Inside an air actuator, one rod links the piston to the lower valve shaft. Put zero at its lower end, where the shaft's shoulder bears; the shaft has an M10 stud 18 mm long, with a plain relief for the first 4 mm.

Going up, the rod slides through a sleeve with a 16 mm guide and an O-ring for a 16 mm rod; the sleeve ends at 73 mm. A loose spring base with a 16.5 mm hole lies on it, top at 81 mm. When the piston pushes down 6 mm, the rod must stop on that base, with 7.0 kN. A spring of 33 mm inside diameter surrounds this stretch.

The piston has a 16 mm bore from 126 to 148 mm and is gripped between your rod and a 19.9 mm top rod with an M12 thread, 21 mm deep. Opening pulls with 3.8 kN. The fitter must be able to hold the rod while tightening. Air may be damp.

Damp air and a sliding seal suit 304 stainless, turned from bar with two milled flats.

The running diameter is 15.9 mm. Between 87 and 126 mm it swells to a 26 mm shoulder, which does two jobs. Its upper face carries the piston; its lower face stands 6 mm above the spring base and so sets the downward travel. With 22 mm flats along it for a spanner, it bears on the base with about 279 mm², or 25 MPa at 7.0 kN. It also passes freely inside the 33 mm spring.

Above the piston's seat the plain part ends at 147.5 mm, 0.5 mm short of the piston's top, so the top rod clamps the piston and not the rod's own step. The M12 stud there is 18 mm long with a 4 mm relief. At the relief's 9.4 mm root, 3.8 kN gives 55 MPa, before tightening.

The lower end is tapped M10, 21 mm deep, which leaves room past the 18 mm stud.

The model, in CadQuery:

```python
"""Piston rod. Its lower end, the brief's zero, is at z = -30 here: add 30 to a height for the brief's."""

import cadquery as cq
from math import radians, tan

SEAT_PUSH = 6
FIT = 0.1
EDGE = 0.5
LEAD = 1
COVER_H = 22
PISTON_T = 14
LOST_MOTION = 2
SLEEVE_FLANGE_T = 5
SLEEVE_TOP = COVER_H + PISTON_T + LOST_MOTION + SLEEVE_FLANGE_T
BASE_T = 4
BASE_PILOT = 4
CUP_Z = 96
HUB_Z = 118
PISTON_ROD_D, PISTON_ROD_END, SHOULDER_D, SHOULDER_AF = 16, -30, 26, 22
SHOULDER_Z = SLEEVE_TOP + BASE_T + BASE_PILOT + SEAT_PUSH
CAGE_THREAD, ROD_THREAD, STUD_L, SOCKET_L, RELIEF_L = 12, 10, 18, 21, 4  # M12 joins the rods, M10 takes the lower shaft
PITCH = {5: 0.8, 8: 1.25, 10: 1.5, 12: 1.75}


def tap_drill(d, length):
    """Diameter and depth of the drilled hole for a blind thread."""
    return round(d - PITCH[d] + 0.01, 1), length + 2 * PITCH[d]


def tapped(d, length, z, point=140):
    """A blind threaded hole, up from z, that ends in the drill's point."""
    drill_d, depth = tap_drill(d, length)
    tip = drill_d / 2 / tan(radians(point / 2))
    return (
        cq.Workplane("XZ", origin=(0, 0, z))
        .polyline([(0, 0), (d / 2, 0), (d / 2, length), (drill_d / 2, length), (drill_d / 2, depth), (0, depth + tip)])
        .close()
        .revolve(360, (0, 0), (0, 1))
    )


def stud(d, z):
    """A threaded end that stands on a shoulder at z, with its relief."""
    root = d - 1.5 * PITCH[d]
    thread = (
        cq.Workplane("XY", origin=(0, 0, z + RELIEF_L))
        .circle(d / 2)
        .extrude(STUD_L - RELIEF_L)
        .faces(">Z")
        .edges()
        .chamfer(1.2)
    )
    return cq.Workplane("XY", origin=(0, 0, z)).circle(root / 2).extrude(RELIEF_L).union(thread)


d = PISTON_ROD_D - FIT
rod = (
    cq.Workplane("XY", origin=(0, 0, PISTON_ROD_END))
    .circle(d / 2)
    .extrude(HUB_Z - EDGE - PISTON_ROD_END)
    .faces("<Z or >Z")
    .edges()
    .chamfer(LEAD)
)

# Two spanner flats, square to Y.
shoulder = (
    cq.Workplane("XY", origin=(0, 0, SHOULDER_Z))
    .circle(SHOULDER_D / 2)
    .extrude(CUP_Z - SHOULDER_Z)
    .intersect(
        cq.Workplane("XY", origin=(0, 0, SHOULDER_Z))
        .rect(2 * SHOULDER_D, SHOULDER_AF)
        .extrude(CUP_Z - SHOULDER_Z)
    )
)

result = (
    rod.union(shoulder)
    .union(stud(CAGE_THREAD, HUB_Z - EDGE))
    .cut(tapped(ROD_THREAD, SOCKET_L, PISTON_ROD_END))
)
```
